This terminal joins one solid copper wire, 0.40 to 0.64 mm thick, to a circuit board without stripping or solder; a patch panel uses 192 of them, which makes 9.6 million a year. Heights are from the board's face. The board is 1.6 mm thick with a plated hole of 1.0 mm. Above it the terminal stands in a plastic pocket 0.7 mm across, which is 3.0 mm wide at 4 mm height and 2.9 at 10 mm; from there up it is only 2.5 x 0.6 mm. Neighbours follow at 3.81 mm. A punch-down tool drives the insulated wire in from above until it rests on a floor at 8.8 mm, and the terminal must then keep pressing on the copper for years in dry indoor air. Pulling the wire out must not lift it from the pocket.

To keep pressing, the metal must stay springy, so this is a flat fork stamped from 0.4 mm phosphor bronze and tinned. Forks leave the die on a carrier at 3.81 mm, ready to go in as a row.

The slot is 0.32 mm wide, 0.8 of the thickness, which a punch can still cut. Even the thinnest wire is 0.08 mm wider than the slot. A V 1.2 mm wide leads the wire in, and its edges slice the insulation. A relief slot at the root, 0.4 mm wide, sets the arms' length and stiffness. I estimate 15 N on 0.40 mm wire and 39 N on 0.64 mm, which leaves the arms set by about 0.03 mm; samples must confirm this.

These forces need arms that are free to open, and the pocket leaves them little room. With an even taper to 2.1 mm at its top, the fork would be 2.36 mm wide at 10 mm height, so where the pocket narrows to 2.5 mm each arm would have at most 0.1 mm of room, and 0.64 mm wire would use it all up. That wire is 0.16 mm too thick for the slot on each side, but the soft copper flattens by more than half of this: at 39 N an arm springs open by about 0.04 mm, and with its set of 0.03 mm that makes 0.07 mm at the wire and, as the arm tilts, about 0.1 mm at 10 mm height and 0.15 mm at the fork's top, 11.2 mm up. Any error in the parts, or harder copper, would then press the arm against the plastic. So the fork tapers to 2.0 mm by 10 mm height and runs straight from there, which gives each arm 0.25 mm of room, 0.1 mm more than it needs at the top. Harder copper uses up some of this, so the samples must also show that the arms stay clear. The arms keep their full width up to 8 mm, where they bend most, so their slimmer ends cost less than 1% of the force, and the set stays at about 0.03 mm.

Barbs 3.2 mm wide bite 0.1 mm into each end of the pocket. Below, a needle-eye tail 1.1 mm wide squeezes into the 1.0 mm hole on two 0.35 mm beams, and a heel stops it at the board's face.

The part in CadQuery (millimetres):

```python
"""IDC contact. Flat fork whose V slices the insulation, on a press-fit tail; y = 0 is the board's face."""

import cadquery as cq

SLIP = 0.1
TAIL_L = 2.8
FORK_T, FORK_W, FORK_TIP_W, FORK_TOP, FORK_GAP = 0.4, 2.8, 2, 11.2, 0.32
FORK_TAPER_Z = (8, 10)  # the arms are full width at their root, and taper between these heights, to open freely where the pocket narrows
VEE_W, VEE_L = 1.2, 1.2  # the V parts the insulation with its sheared edges, which many makers also coin to a bevel
EYE_W, EYE_FROM, EYE_TO = 0.4, 7.2, 8.5  # the relief slot sets the arms' length
BARB_W, BARB_Z, BARB_L = 3.2, 4, 0.8  # barbs bite into the pocket's ends
HEEL_W, HEEL_H = 1.5, 0.6  # the heel stands on the board's pad
NEEDLE_W, NEEDLE_BEAM, NEEDLE_Z = 1.1, 0.35, (0.3, -0.4, -1.2, -1.9)  # press-fit eye to IEC 60352-5: top, belly, foot


def mirrored(half):
    """A closed outline from its right half."""
    return [*half, *[(-x, y) for x, y in reversed(half) if x]]


FORK_OUTLINE = mirrored([
    (NEEDLE_BEAM / 2, -TAIL_L), (NEEDLE_BEAM, NEEDLE_Z[3]), (NEEDLE_W / 2, NEEDLE_Z[2]), (NEEDLE_W / 2, NEEDLE_Z[1]),
    (NEEDLE_W / 2 - SLIP, 0), (HEEL_W / 2, 0), (FORK_W / 2, HEEL_H), (FORK_W / 2, BARB_Z - SLIP), (BARB_W / 2, BARB_Z),
    (FORK_W / 2, BARB_Z + BARB_L), (FORK_W / 2, FORK_TAPER_Z[0]), (FORK_TIP_W / 2, FORK_TAPER_Z[1]), (FORK_TIP_W / 2, FORK_TOP)])
NEEDLE_EYE = mirrored([
    (0, NEEDLE_Z[3]), (NEEDLE_W / 2 - NEEDLE_BEAM, NEEDLE_Z[2]), (NEEDLE_W / 2 - NEEDLE_BEAM, NEEDLE_Z[1]), (0, NEEDLE_Z[0])])
FORK_SLOT = mirrored([
    (FORK_GAP / 2, EYE_TO - EYE_W), (FORK_GAP / 2, FORK_TOP - VEE_L), (VEE_W / 2, FORK_TOP), (VEE_W / 2, FORK_TOP + FORK_T)])

fork = (
    cq.Workplane("XY")
    .polyline(FORK_OUTLINE).close()
    .extrude(FORK_T / 2, both=True)
    .polyline(FORK_SLOT).close()
    .cutBlind(FORK_T, both=True)
    .polyline(NEEDLE_EYE).close()
    .cutBlind(FORK_T, both=True)
    .pushPoints([(0, (EYE_FROM + EYE_TO) / 2)])
    .slot2D(EYE_TO - EYE_FROM, EYE_W, 90)
    .cutBlind(FORK_T, both=True)
)

result = fork
```
